At the end of its toe-down travel, a prosthetic foot's crossbar runs up against the frame's two arms. Metal takes the final load, up to 1.9 kN; we want something to soften the arrival on each side.

It sits in a trough of the crossbar, 13.2 mm wide between ribs that fall from about 6 mm high at the arm's inner face to almost nothing at its outer face, with 3.3 mm corner radii at the floor. Datum is the middle of that floor, x forward. The arm is 6 mm wide. At the very end of travel its curved back, of radius 104 mm, has its centre 45 mm ahead and 102 above. It gets there by turning about an axis 93 mm ahead and 22 above. Chain oil drips nearby. Ten a year.

A soft block that meets the arm shortly before the metal does is enough, so the main choice is how early. I cut its top to the arm's own curve as it stands 1.2 degrees before the end. Arm and pad then meet along the whole slope, and the front edge gives 1.7 mm before the metal closes.

The rubber is nitrile, because of the chain oil, at 90 Shore A, since the touching patch is only about 5 x 6 mm. Laser cutting from 6 mm sheet gives the arm's width directly and needs no mould.

The pad fills the trough's 13.2 mm, so the ribs on both sides support its inner end, and its lower corners follow the 3.3 mm radii. Toward the outer end the ribs run out, so the pad is also glued into the trough. It is 9.5 mm high. The upper front corner isn't rounded, because that is where the arm lands.

The part in CadQuery (millimetres):

```python
"""Stop pad, drawn in the side view: x forward and y up from the middle of the trough's floor; z runs across the foot, from one face of the pad."""

import math

import cadquery as cq

REST = -2.5
TOE_DOWN = 35
DOWN_STOP = TOE_DOWN - REST
RELIEF_Y = 22.5
BACK_CENTRE, BACK_R = (11, 92.7), 104
ARM_Y = 16.5
CHAIN_X = -93
SEAT_Z = -12
SPRING_T = 9.5
SHIM_T = 0.46
SPRING_Z = SEAT_Z - SHIM_T  # top face
BAR_L = 18
RIB_T = 2.4
TROUGH_R = 3.3
TROUGH_W = BAR_L - 2 * RIB_T
STOP_PAD_H = SPRING_T
STOP_PAD_EARLY = 1.2


def pitched(p, angle):
    """A point of the side view, turned toe down by angle."""
    a = math.radians(-angle)
    x, y = p
    return x * math.cos(a) - y * math.sin(a), x * math.sin(a) + y * math.cos(a)


BAR_Z = SPRING_Z - SPRING_T  # the trough's floor, level with the underside of the leaf springs that carry the crossbar


def arm_back(ankle):
    """The back of the frame's arms, as it stands to the crossbar at this angle of the ankle."""
    x, y = pitched(BACK_CENTRE, -ankle)
    return (
        cq.Workplane("XY")
        .moveTo(x - CHAIN_X, y - BAR_Z)
        .circle(BACK_R)
        .extrude(RELIEF_Y - ARM_Y)
    )


def stop_pad():
    """Fills the crossbar's trough; its slope meets the back of the frame's arm"""
    return (
        cq.Workplane("XY")
        .box(TROUGH_W, STOP_PAD_H, RELIEF_Y - ARM_Y, centered=(True, False, False))
        .edges("|Z")
        .edges("<X or <Y")
        .fillet(TROUGH_R)
        .cut(arm_back(DOWN_STOP - STOP_PAD_EARLY))
    )


result = stop_pad()
```
